Please design the lid over a servo's gear room. It carries the upper bearing of the output shaft and steadies two gear pins. Heights are from the seam, x runs back from the output axis, in mm.

- Case below: 40.5 × 20.3, front at x −10. Its 0.8 high lip, 0.85 in from the outside, centres the lid. The lip breaks off at the screws, and for 2.2 each way from the output axis at the front and both sides.
- Bearing: 10 across, from 8.8 to 11.8, 130 N radial. The 6 mm shaft passes out; a horn's hub turns above 13.1.
- Output wheel: radius 8.6, up to 4.9.
- Pins: 1.5 across, ending at 11.0, at x 11.275 and 20.725. Their gears end at 7.8 and 8.5 at the hub. Each pin's gears need 0.2 of end play in all, shared equally among three thrust faces on the first pin and two on the second; the lid is one of them on each. The rim of the gear at x 11.275, from radius 5.3 to 7.7, rises to 8.4.
- Four 2 × 32 screws with 3.5 heads pass at x −7.8 and 28.3, y ±7.75. Their tips must end 21.8 below the seam.

Indoor use, greased inside. 30,000 a year.

The wheel needs 8.6 mm of radius and the case front is 10 mm from the axis, so walls are 1.2 mm and leave about 0.2 mm of running gap. PA6-GF30 keeps such walls stiff. The lid is injection moulded and parted at the seam, so one core forms the bearing seat, pin seats and screw holes in line. An oval moulded into the side wall would not release from such a mould: its upper edge would be a 0.05 mm step across the steel's way out, and draft on the wall above gives back only 0.03 mm. So the wall is moulded plain, and the oval is lasered in afterwards on the +y side: 9.2 × 2.2 mm, 0.05 mm deep, its centre at x 10 and 6 mm above the seam.

The bearing's seat is 10.06 mm with six crush ribs, 0.1 mm tight on diameter. Ribs take up moulding spread that a plain press seat would not. The shoulder touches only the outer ring.

Pins slide into 1.51 mm seats, since they must enter together when the lid closes. Their bosses end 0.07 and 0.1 mm from the gears, the lid's share of the 0.2 mm on each pin, and so set the end play. Ribs of 0.9 mm tie the bosses to the walls.

A 32 mm screw with its tip 21.8 mm below the seam has its head seat at 10.2 mm, so each corner is notched down to there.

The part in build123d (millimetres):

```python
"""Top cover. Z runs up from the servo's bottom face, so the seam, from which the brief counts heights, is at z = 28."""

from math import cos, pi, radians, sin, tan
from build123d import *

LENGTH, WIDTH, HEIGHT = 40.5, 20.3, 40
FRONT = -10
REAR, CENTRE = FRONT + LENGTH, FRONT + LENGTH / 2
HIGH_SEAM = 28
CORNER_R = 1.1
RIM_HEIGHT, RIM_ANGLE = 1.4, 25  # steep chamfer round the top face
DRAFT = 0.5
SLOPE = tan(radians(DRAFT))
WALL, THIN_WALL, RIB, INSIDE_R = 1.5, 1.2, 0.9, 0.4  # the top cover is thinner, to clear the output gear
CEILING = HEIGHT - 1.4
LIP_INSET, LIP_HEIGHT, LIP_DRAFT = 0.85, 0.8, 3  # half lap at the seam
LIP_PLAY = 0.02
LIP_HEADROOM = 0.1
LIP_GAP = 2.2  # each way from the output axis, where the output gear comes near the walls
LEAD_IN = 0.3
CRUSH_RIBS, CRUSH_RIB_R = 6, 0.3
CRUSH, SEAT_PLAY, SLIP = 0.1, 0.06, 0.01  # on the diameter: tight on the ribs, clear between them, clear in a sliding seat
HOLE_EDGE = 2.2
HOLE_ROW = 15.5 / 2
CORNER_HOLES = [(x, y) for x in (FRONT + HOLE_EDGE, REAR - HOLE_EDGE) for y in (-HOLE_ROW, HOLE_ROW)]
PILLAR_R = 2
CLEARANCE_D = 2.2
NOTCH_R, NOTCH_FLOOR, NOTCH_WALL = 2.1, 38.2, 1.2
BOSS_D = 13.2
BOSS_EDGE_R = 0.5
TOP_BOSS_HEIGHT, SHAFT_HOLE_D = 0.8, 6.3
DIMPLE_D = 3.2
DIMPLE_DEPTH = 0.4
PIP_D, PIP_CRATER = 1, 0.3  # what is left of the gate
STUB_SUNK = 0.05  # a gate's stub ends so far below the rim of its well
TOP_DIMPLE_X = 16  # the top cover's gate, over its middle rib
FINE_TEETH, LONG_TEETH = (0.45, (1, 1.25), (1, 1.25)), (0.35, (1, 1.25), (1, 1.25))  # contact ratio 1.5
STOUT_TEETH = (0.15, (1.1, 1.05), (0.7, 1.35))  # contact ratio 1.3
MESHES = [(0.3, 12, 51, FINE_TEETH, 0.05), (0.3, 11, 52, LONG_TEETH, 0.04), (0.45, 9, 33, STOUT_TEETH, 0.045), (0.55, 11, 30, STOUT_TEETH, 0.055)]
CENTRES = [module * (small + large) / 2 for module, small, large, *_ in MESHES]
LONG_PIN_X = CENTRES[3]
SHORT_PIN_X = LONG_PIN_X + CENTRES[1]
DECK = 23.1
FLOAT = 0.2  # end float of the gears on each pin, shared among their thrust faces
WHEEL_GAP, CASE_GAP = 2 * FLOAT, 0.3  # from a wheel to the next one, and to what stands still
FIRST_FACE, SECOND_FACE, THIRD_FACE, OUTPUT_FACE = 1.1, 1.9, 3.1, 5.7
FIRST_Z = DECK + CASE_GAP
SECOND_Z = FIRST_Z + FIRST_FACE + WHEEL_GAP
THIRD_Z = SECOND_Z + SECOND_FACE + WHEEL_GAP
THIRD_WHEEL_Z = THIRD_Z + OUTPUT_FACE + WHEEL_GAP
THIRD_TOP = THIRD_WHEEL_Z + THIRD_FACE
THIRD_HUB_TOP = THIRD_TOP - 0.6
SECOND_TOP = THIRD_TOP + 0.1
PIN_D = 1.5
PIN_TOP = 39
PIN_BOSS_R, PIN_LEAD_IN = 1.9, 0.2
BEARING_D = 10
BEARING_WIDTH = 3
OUTER_RING_BORE = 8.6
BEARING_FLOAT = 0.15  # depth of the relief over the bearing's inner ring
SEAT_WALL = 1.2
HIGH_BEARING_Z = THIRD_TOP + CASE_GAP + 0.1
UP = (Align.CENTER, Align.CENTER, Align.MIN)


def level(z):
    return Plane.XY.offset(z)


def polar(radius, angle):
    return radius * cos(angle), radius * sin(angle)


def drafted(plan, height, angle=DRAFT, end_r=0, mode=Mode.ADD):
    """Extrudes a level sketch up or down in the piece being built, its sides leaning in; end_r rounds the far end."""
    for face in plan.faces():
        neutral = Plane(face.center(), z_dir=(0, 0, height))
        with BuildPart() as feature:
            extrude(face, abs(height), dir=neutral.z_dir)
            draft(feature.faces() - feature.faces().filter_by(Plane.XY), neutral, angle)
            if end_r:
                fillet(feature.edges().group_by(Axis.Z)[-1 if height > 0 else 0], end_r)
        add(feature.part, mode=mode)


def turned(*corners):
    """Half section of a round feature, to revolve about Z: corners (radius, z), or (radius, z, fillet)."""
    with BuildSketch(Plane.XZ) as half:
        Polygon(*[corner[:2] for corner in corners], align=None)
        for r, z, *rounding in corners:
            if rounding:
                fillet(half.vertices().sort_by_distance((r, z, 0))[0], *rounding)
    return half.sketch


def outline(z, inset=0):
    with BuildSketch(level(z)) as plan:
        with Locations((CENTRE, 0)):
            RectangleRounded(LENGTH - 2 * inset, WIDTH - 2 * inset, CORNER_R - inset)
    return plan.sketch


def corner_pads(z, radius):
    """Four pads that fill the case's corners up to that radius round each screw."""
    size = 12
    with BuildSketch(level(z)) as pads:
        for x, y in CORNER_HOLES:
            out = size / 2 - radius
            with Locations((x + (out if x > CENTRE else -out), y + (out if y > 0 else -out))):
                RectangleRounded(size, size, radius)
    return pads.sketch


def room(z, inset=WALL, pillar=PILLAR_R, corner_r=INSIDE_R + 0.2):
    """The inside of the case between its four screw pillars."""
    with BuildSketch(level(z)) as plan:
        with Locations((CENTRE, 0)):
            Rectangle(LENGTH - 2 * inset, WIDTH - 2 * inset)
        add(corner_pads(0, pillar), mode=Mode.SUBTRACT)
        if corner_r:
            fillet([v for v in plan.vertices() if min(LENGTH / 2 - abs(v.X - CENTRE), WIDTH / 2 - abs(v.Y)) < inset + 0.01], corner_r)
    return plan.sketch


def lip(z, play=0):
    """Outer edge of the locating lip. It runs round the case between the pillars, and breaks off for the output gear."""
    with BuildSketch(level(z)) as plan:
        add(room(0, LIP_INSET - play, PILLAR_R + 1 - play, 0))
        front_gap = LIP_GAP if z == HIGH_SEAM else WIDTH / 4
        with Locations((FRONT, 0)):
            Rectangle(4 * WALL, 2 * (front_gap - play), mode=Mode.SUBTRACT)
        if z == HIGH_SEAM:
            with Locations((0, WIDTH / 2), (0, -WIDTH / 2)):
                Rectangle(2 * (LIP_GAP - play), 4 * WALL, mode=Mode.SUBTRACT)
    return plan.sketch


def discs(z, places, radius):
    with BuildSketch(level(z), mode=Mode.PRIVATE) as plan:
        with Locations(*places):
            Circle(radius)
    return plan.sketch


def socket(places, diameter, mouth, floor, lead_in=LEAD_IN):
    """Cuts straight seats with a lead-in into the piece being built."""
    way = 1 if floor > mouth else -1
    r = diameter / 2
    with BuildPart() as cutter:
        revolve(turned((0, mouth), (r + lead_in, mouth), (r, mouth + way * lead_in), (r, floor), (0, floor)), Axis.Z)
    with Locations(*places):
        add(cutter.part, mode=Mode.SUBTRACT)


def crush_ribs(places, mouth, floor):
    """Adds round ribs, which taper away toward a seat's mouth, to the piece being built."""
    ramp = mouth + (0.5 if floor > mouth else -0.5)
    with BuildPart() as rib:
        revolve(turned((0, mouth), (CRUSH_RIB_R - CRUSH, mouth), (CRUSH_RIB_R, ramp), (CRUSH_RIB_R, floor), (0, floor)), Axis.Z)
    with Locations(*places):
        add(rib.part)


def bearing_seat(mouth, floor):
    """Cuts the ribbed seat of a bearing's outer ring into the piece being built."""
    socket([(0, 0)], BEARING_D + SEAT_PLAY, mouth, floor)
    radius = BEARING_D / 2 + CRUSH_RIB_R - CRUSH / 2
    crush_ribs([polar(radius, 2 * pi * k / CRUSH_RIBS) for k in range(CRUSH_RIBS)], mouth + LEAD_IN, floor)


def gate_well(x, face, floor, diameter, pip_d, crater=0):
    """Sinks a dished well into a level face of the piece being built, and leaves the gate's stub standing in it."""
    way = 1 if floor > face else -1
    r, pip, tip = diameter / 2, pip_d / 2, face + way * STUB_SUNK
    with BuildPart() as cutter:
        revolve(turned((0, face), (r, face), (r - 1.5 * abs(floor - face), floor), (pip + 0.02, floor), (pip, tip), (0, tip + way * crater)), Axis.Z)
    with Locations((x, 0)):
        add(cutter.part, mode=Mode.SUBTRACT)


def cored(places, diameter, narrow, wide):
    """Cuts holes with draft, of that diameter at the height narrow, into the piece being built."""
    r = diameter / 2
    with BuildPart() as cutter:
        revolve(turned((0, narrow), (r, narrow), (r + SLOPE * abs(wide - narrow), wide), (0, wide)), Axis.Z)
    with Locations(*places):
        add(cutter.part, mode=Mode.SUBTRACT)


rim, step = HEIGHT - RIM_HEIGHT, NOTCH_FLOOR - NOTCH_WALL
seat_top, boss_top = HIGH_BEARING_Z + BEARING_WIDTH, HEIGHT + TOP_BOSS_HEIGHT
pin_bosses = [(LONG_PIN_X, THIRD_HUB_TOP + FLOAT / 3), (SHORT_PIN_X, SECOND_TOP + FLOAT / 2)]
with BuildPart() as cover:
    drafted(outline(HIGH_SEAM), rim - HIGH_SEAM)
    drafted(cover.faces().sort_by(Axis.Z)[-1], RIM_HEIGHT, RIM_ANGLE)
    with Locations((0, 0, HEIGHT)):
        Cylinder(BOSS_D / 2, TOP_BOSS_HEIGHT, align=UP)
    fillet(cover.edges().group_by(Axis.Z)[-1], BOSS_EDGE_R)
    # Gear room; under the notches its corners step in
    drafted(room(HIGH_SEAM, THIN_WALL), step - HIGH_SEAM, mode=Mode.SUBTRACT)
    drafted(room(step, THIN_WALL + SLOPE * (step - HIGH_SEAM), NOTCH_R + NOTCH_WALL), CEILING - step, end_r=INSIDE_R, mode=Mode.SUBTRACT)
    drafted(lip(HIGH_SEAM, LIP_PLAY), LIP_HEIGHT + LIP_HEADROOM, LIP_DRAFT, mode=Mode.SUBTRACT)
    # Bearing boss and pin bosses, tied to one another and to the walls
    with BuildSketch(level(CEILING)):
        with Locations((CENTRE, 0)):
            Rectangle(LENGTH - 2 * THIN_WALL + 0.4, RIB)
        with Locations((LONG_PIN_X, 0), (SHORT_PIN_X, 0)):
            Rectangle(RIB, WIDTH - 2 * THIN_WALL + 0.4)
    extrude(amount=step - CEILING + 0.3)
    for x, radius, end in ((0, BEARING_D / 2 + SEAT_WALL, HIGH_BEARING_Z), *[(x, PIN_BOSS_R, end) for x, end in pin_bosses]):
        drafted(discs(CEILING, [(x, 0)], radius), end - CEILING)
    for x, end in pin_bosses:
        socket([(x, 0)], PIN_D + SLIP, end, PIN_TOP + FLOAT, PIN_LEAD_IN)
    # Seat of the upper bearing; the shoulder bears on the outer ring only
    bearing_seat(HIGH_BEARING_Z, seat_top)
    with Locations((0, 0, seat_top)):
        Cylinder(OUTER_RING_BORE / 2, BEARING_FLOAT, align=UP, mode=Mode.SUBTRACT)
        Cylinder(SHAFT_HOLE_D / 2, boss_top - seat_top, align=UP, mode=Mode.SUBTRACT)
    # Corner notches for the screw heads
    extrude(corner_pads(NOTCH_FLOOR, NOTCH_R), HEIGHT - NOTCH_FLOOR, mode=Mode.SUBTRACT)
    cored(CORNER_HOLES, CLEARANCE_D, NOTCH_FLOOR, HIGH_SEAM)
    gate_well(TOP_DIMPLE_X, HEIGHT, HEIGHT - DIMPLE_DEPTH, DIMPLE_D, PIP_D, PIP_CRATER)
    # The side walls are moulded plain; the oval is lasered in afterwards

result = cover.part
```
